The upper arm of a fast picking robot is a hub at the shoulder, a fork at the elbow, and this part between them.
- Measured from the shoulder's axis, the hub's neck ends at 70 mm and the fork begins at 371.3 mm. Both are stainless and get short spigots, made to suit this part.
- The elbow's load acts 380 mm from the axis. The drive gives 105 N m at the shoulder continuously and 240 N m at its peak, reversing with every pick.
- The two rods at the elbow pull unequally, so the arm is twisted as well as bent. At the edge of the working space they lean up to 42° out of the arm's plane, and so pull it sideways too.
- It swings at up to 770°/s, so weight counts.
- It hangs over open food and is wiped wet: no ledges, no open hollows.
- Yearly need: 72.

Bending in two planes together with twist calls for a closed round section, which also sheds water and crumbs. Stainless tube, 50.8 mm outside with a 2 mm wall, is sawn square to 301.3 mm, butt-welded over the spigots and polished.

The bending is greatest at the hub's weld, 310 mm from the load: 105 × 310/380 = 86 N m. With a section modulus of 3,600 mm³ that is 24 MPa, and 54 MPa at the drive's peak. Rods that lean 42° add a sideways pull of tan 42° = 0.9 times as much; the two together make it √(1 + 0.9²) = 1.35 times as high, 32 MPa and 73 MPa. Reversing load on a weld is the reason to stay that low.

A 38.1 mm tube with the same wall would see 44 MPa, or 59 MPa with the rods leaning, and be 2.5 times as flexible, which the tool would show as shaking after each stop. The chosen tube weighs 0.73 kg. It has no holes, so once both ends are welded nothing can get inside.

The part in build123d (millimetres):

```python
"""Arm tube."""

import math
from build123d import *

UPPER_ARM = 380
HUB_NECK = 70
ARM_D, ARM_WALL, ELBOW_DROP = 50.8, 2, 30
ELBOW_T = 15
ELBOW_X = math.sqrt(UPPER_ARM**2 - ELBOW_DROP**2)

# Butt-welded over the hub's spigot and ground flush: 24 MPa there at the rated torque, 32 MPa with the rods leaning 42 degrees sideways
with BuildPart() as tube:
    with BuildSketch(Plane.YZ.offset(HUB_NECK)):
        Circle(ARM_D / 2)
        Circle(ARM_D / 2 - ARM_WALL, mode=Mode.SUBTRACT)
    extrude(amount=ELBOW_X - ELBOW_T / 2 - HUB_NECK)

result = tube.part
```
